This link carries a robot's wrist between two prongs and houses the motor that tilts it; the datum is the wrist centre. Behind, a hollow shaft ends at 306.4 mm with a Ø70 pilot and eight M5 threads on Ø60, reachable only from the front; the wrist is 87 mm wide, sweeps 99 mm radius with its nose and turns in two hubs with Ø58 pilots and Ø75 flanges, seated 52 mm each side of centre; the motor, 60 mm square and 97 mm long, lies across the arm 162.5 mm behind, its plate on a face 36 mm to the near side, and a belt runs from it to the near hub. Gasketed covers close both sides, on faces 57 mm from centre, with nine M3 screws each; a plate for air and signals sits on top, 64 mm up and 197 mm behind, on six M3 screws. Ø4 pins clock the shaft and the near hub, and a Ø6 pin in the far prong, 42 mm behind the centre, stops the wrist's swing. The far prong also holds two M3 cable fixings and an M4 earth lug. Bending at the root is about 50 N m at rest and three times that at peak, coolant sprays the outside, and we build 400 a year.

A fork with a motor bay behind it is a hollow shape with openings on both sides, so I cast it in sand round a core, in A356, and machine the seats. Walls are 5.5 mm.

The slot is 90 mm wide, which gives the wrist 1.5 mm a side, and its root lies 104 mm behind the centre, clear of the 99 mm sweep. The prongs are 12 mm deep, pocketed to a 7 mm floor under the hub flanges.

The root screws set one more feature. They go in from the front, so a Ø72 hole in the slot's root lines up with them: their heads reach 68.5 mm across the circle and pass. A bought cap closes it later. The root wall is 13 mm, with a 3 mm recess for the shaft's pilot, so 10 mm stays under the heads.

Two ledges inside carry the motor plate.

The part in CadQuery (millimetres):

```python
"""Forearm."""

import math
import cadquery as cq

FOREARM = 707  # J3 to the wrist centre, along J4
DRAFT = 0.015  # mm a mm on cast walls
SEAM = 0.6  # gap between links that turn on each other
SEATED = 0.85
MARK_D = 2
SPOT = 2  # cast floors stand so much above the seats that are faced in them
PANEL_T = 3
TUBE_END, TUBE_R = 397, 59
ROOT_X = TUBE_END + SEAM - FOREARM
SIDE_Y, SIDE_H, SIDE_CROWN, SIDE_TAPER_X, TIP_R = 57, 59, 4, -170, 49
ROOT_FLARE = 0.55  # the round root widens by this, mm a mm
SLOT_Y, SLOT_X = 45, -104
PLUG_X = SLOT_X - 2.2  # seat of the cap behind the wrist
OUTLET_X, OUTLET_L, OUTLET_W, OUTLET_Z = -197, 116, 46, 64
FOREARM_WALL, SIDE_FLOOR, LEDGE_T, ROOT_T, ROOT_BORE, ACCESS_D = 5.5, 52, 11, 13, 48, 72
STOP5_R = 42
STOP5_PIN = 6
MARK_5_AT = 12
BEARING_4_BORE = 70
MOTOR_5_X, MOTOR_5_Y = -162.5, -36  # face of the J5 motor plate's ledges
HUB5_D = 58
HUB5_FLANGE = 75
CLIP_T = 1
LEAD_CLIP_OFFSET = 6.5
INLINE_D = 14
INLINE_X = -90
INLINE_Z = -31
CLIP_X = -52
THREAD = {3: 0.5, 4: 0.7}
POINT = math.tan(math.radians(20))  # a 140 degree drill
SIDE_POINTS = [(43.5, 0)] + [(x, way * z) for x, z in ((-2, 43.5), (-102, 49.5), (-205, 53.5), (-281, 35)) for way in (1, -1)]
LOCK_T = 0.5
LUG_T = 0.8
EARTH_POINT = (-84, 22)
PRONG_Y = SIDE_FLOOR + 1.5  # the cast floor of the forearm's prongs
OUTLET = cq.Plane((OUTLET_X, 0, OUTLET_Z), (1, 0, 0), (0, 0, 1))
CENTRE = [(0, 0)]


def steps(count, first=0):
    return tuple(first + 360 * k / count for k in range(count))


def polar(r, angle):
    return r * math.cos(math.radians(angle)), r * math.sin(math.radians(angle))


def ring(pcd, angles):
    return [polar(pcd / 2, a) for a in angles]


def grid(xs, ys):
    return [(x, y) for x in xs for y in ys]


def side(y):
    """The plane at y that looks away from the middle, its own y upward."""
    return cq.Plane((0, y, 0), (-1 if y > 0 else 1, 0, 0), (0, 1 if y > 0 else -1, 0))


def on_side(y, points):
    """Points (x, z) of the forearm, as they read in the side plane at y."""
    return [(-x if y > 0 else x, z) for x, z in points]


def across(y, x=0):
    """The plane at y that looks toward -y: points in it read (x, z)."""
    return cq.Plane((x, y, 0), (1, 0, 0), (0, -1, 0))


def ahead(x):
    """The plane at x that looks toward +x: points in it read (y, z)."""
    return cq.Plane((x, 0, 0), (0, 1, 0), (1, 0, 0))


def behind(x):
    """The plane at x that looks toward -x."""
    return cq.Plane((x, 0, 0), (0, -1, 0), (-1, 0, 0))


def slab(plane, points, length, width, r, height):
    """Round-cornered blocks that rise from the plane, or sink into it if the height is negative."""
    outline = cq.Sketch().rect(length, width).vertices().fillet(r)
    return cq.Workplane(plane).pushPoints(points).placeSketch(outline).extrude(height)


def spun(plane, half_section, points=CENTRE):
    """A half section of (radius, height), turned about the plane's normal at each point."""
    solid = cq.Workplane("XZ").polyline(half_section).close().revolve(360, (0, 0, 0), (0, 1, 0)).val()
    return cq.Workplane(plane).pushPoints(points).eachpoint(lambda loc: solid.moved(loc), True)


def bore(plane, points, d, depth):
    """Plain round holes with a flat floor that sink into the plane."""
    return cq.Workplane(plane).pushPoints(points).circle(d / 2).extrude(-depth)


def blind(plane, points, d, depth, core, drilled):
    """Holes of full size down to depth, over a core that is drilled deeper."""
    r, c = d / 2, core / 2
    return spun(plane, [(0, 0), (r, 0), (r, -depth), (c, -depth), (c, -drilled), (0, -drilled - c * POINT)], points)


def tapped(plane, points, m, grip, length):
    """Threads for screws whose heads bear grip above the plane."""
    depth = round(length - grip + 2 * THREAD[m], 1)
    return blind(plane, points, m, depth, m - THREAD[m], depth + 2 * THREAD[m])


def seat(plane, d, depth, lead=0.5):
    """A round seat that sinks into a plane, with its lead-in."""
    r = d / 2
    return spun(plane, [(0, 0), (r + lead, 0), (r, -lead), (r, -depth), (0, -depth)])


def side_outline(y, inset=0, crown=0):
    """The forearm seen from the side."""
    h, r, x0 = SIDE_H - inset + crown, TIP_R - inset, ROOT_X - 10
    turn = math.atan2(h, SIDE_TAPER_X) - math.acos(r / math.hypot(SIDE_TAPER_X, h))
    tip, low = ((r * math.cos(turn), way * r * math.sin(turn)) for way in (1, -1))
    return (
        cq.Workplane(across(y))
        .moveTo(*tip)
        .lineTo(SIDE_TAPER_X, h)
        .lineTo(x0, h)
        .lineTo(x0, -h)
        .lineTo(SIDE_TAPER_X, -h)
        .lineTo(*low)
        .threePointArc((r, 0), tip)
        .close()
        .val()
    )


def root_cone(wall=0):
    r = TUBE_R - wall * 1.3
    wide = r + 80 * ROOT_FLARE
    return spun(
        cq.Plane((0, 0, 0), (0, 1, 1), (1, 0, 0)),
        [(0, ROOT_X), (r, ROOT_X), (r, ROOT_X + 2), (wide, ROOT_X + 82), (wide, 80), (0, 80)],
    )


def wrist_slot():
    def plan(z):
        g = abs(z) * DRAFT
        x, y, r = SLOT_X - g, SLOT_Y + g, 8 + g
        return (
            cq.Workplane("XY", origin=(0, 0, z))
            .moveTo(90, -y)
            .lineTo(90, y)
            .lineTo(x + r, y)
            .tangentArcPoint((x, y - r), relative=False)
            .lineTo(x, r - y)
            .tangentArcPoint((x + r, -y), relative=False)
            .close()
            .val()
        )

    return cq.Workplane(obj=cq.Solid.makeLoft([plan(-80), plan(0), plan(80)], True)).clean()


def forearm_form(wall=0):
    outlines = [side_outline(-SIDE_Y, wall), side_outline(0, wall, SIDE_CROWN), side_outline(SIDE_Y, wall)]
    return cq.Workplane(obj=cq.Solid.makeLoft(outlines)).intersect(root_cone(wall))


def forearm_skin():
    return forearm_form().cut(wrist_slot()).union(slab(OUTLET, CENTRE, OUTLET_L, OUTLET_W, 6, -5))


def forearm_room():
    """The motor bay and the pockets in the fork."""
    room = forearm_form(FOREARM_WALL)
    room = room.cut(cq.Workplane(ahead(ROOT_X + ROOT_T + SPOT)).rect(300, 300).extrude(-50))
    fork = cq.Plane((0, 0, -80), (1, 0, 0), (0, 0, 1))
    room = room.cut(slab(fork, [((SLOT_X + 82) / 2, 0)], 98 - SLOT_X, 2 * PRONG_Y, 8, 160))
    for y in (-SIDE_Y, SIDE_Y):
        room = room.cut(bore(side(y), on_side(y, SIDE_POINTS), 9, 13))
        corners = [((ROOT_X - 277) / 2, z) for z in (-45, 45)]
        room = room.cut(slab(side(y), on_side(y, corners), -277 - ROOT_X, 28, 4, -13))
    # ledges that carry the motor plate
    room = room.cut(slab(across(MOTOR_5_Y + LEDGE_T, MOTOR_5_X), [(0, -50), (0, 50)], 56, 32, 5, LEDGE_T + SPOT))
    room = room.cut(bore(side(SIDE_Y), on_side(SIDE_Y, [EARTH_POINT]), 12, 8))
    room = room.cut(slab(OUTLET, CENTRE, OUTLET_L, OUTLET_W, 6, -10))
    room = room.union(slab(OUTLET, [(-5, 0)], 82, 24, 8, -14))
    return room.union(cq.Workplane(ahead(ROOT_X)).circle(ROOT_BORE / 2 - SPOT).extrude(ROOT_T + 4))


def tip_cuts(y, hub_points):
    way = math.copysign(1, y)
    floor = side(way * SIDE_FLOOR)
    return [
        bore(side(way * PRONG_Y), CENTRE, HUB5_FLANGE + 1, PRONG_Y - SIDE_FLOOR),
        seat(floor, HUB5_D, SIDE_FLOOR - SLOT_Y + 0.5),
        bore(floor, hub_points, 4, SIDE_FLOOR - SLOT_Y),
        tapped(side(y), on_side(y, SIDE_POINTS), 3, 4 + SEATED, 10),
    ]


LEDGES = across(MOTOR_5_Y, MOTOR_5_X)
CLIP_POINTS = [(CLIP_X, INLINE_Z + LEAD_CLIP_OFFSET), (INLINE_X, INLINE_Z + INLINE_D / 2 + 4)]

FOREARM_CUTS = {
    "near side": [
        *tip_cuts(-SIDE_Y, ring(67, steps(7, 180))),  # one lies between the belt's spans, none under them
        bore(side(-SIDE_FLOOR), [(33.5, 0)], 4, SIDE_FLOOR - SLOT_Y),
        bore(side(-SIDE_Y), [polar(TIP_R, MARK_5_AT)], MARK_D, SIDE_Y - SLOT_Y),
        slab(LEDGES, CENTRE, 74, 97, 9, SPOT),
        bore(LEDGES, grid((-20, 20), (-40, 40)), 4, LEDGE_T),
    ],
    "far side": [
        *tip_cuts(SIDE_Y, ring(67, steps(4, 45))),
        bore(side(PRONG_Y), [(STOP5_R, 0)], STOP5_PIN, PRONG_Y - SLOT_Y),
        tapped(side(PRONG_Y), on_side(PRONG_Y, CLIP_POINTS), 3, 2 * CLIP_T, 6),
        tapped(side(SIDE_Y), on_side(SIDE_Y, [EARTH_POINT]), 4, LOCK_T + LUG_T, 6),
    ],
    "root": [
        seat(behind(ROOT_X), BEARING_4_BORE, 3),
        seat(behind(ROOT_X + 3), ROOT_BORE, ROOT_T + SPOT - 2.5),
        bore(behind(ROOT_X + 3), ring(60, steps(8, 22.5)), 5.5, ROOT_T - 3),
        blind(behind(ROOT_X + 3), [(0, 30)], 4, 5.5, 3.8, 6.5),
    ],
    "tip": [
        bore(ahead(PLUG_X + 3), CENTRE, ACCESS_D + 6, 3),
        bore(ahead(PLUG_X), CENTRE, ACCESS_D, 6.5),
    ],
    "inside": [bore(ahead(ROOT_X + ROOT_T + SPOT), CENTRE, 70, SPOT)],
    "top": [tapped(OUTLET, grid((-52, 0, 52), (-18, 18)), 3, PANEL_T + SEATED, 8)],
}


def make_forearm():
    forearm = forearm_skin().cut(forearm_room())
    for cuts in FOREARM_CUTS.values():
        for tool in cuts:
            forearm = forearm.cut(tool, clean=False)
    return forearm


result = make_forearm()
```
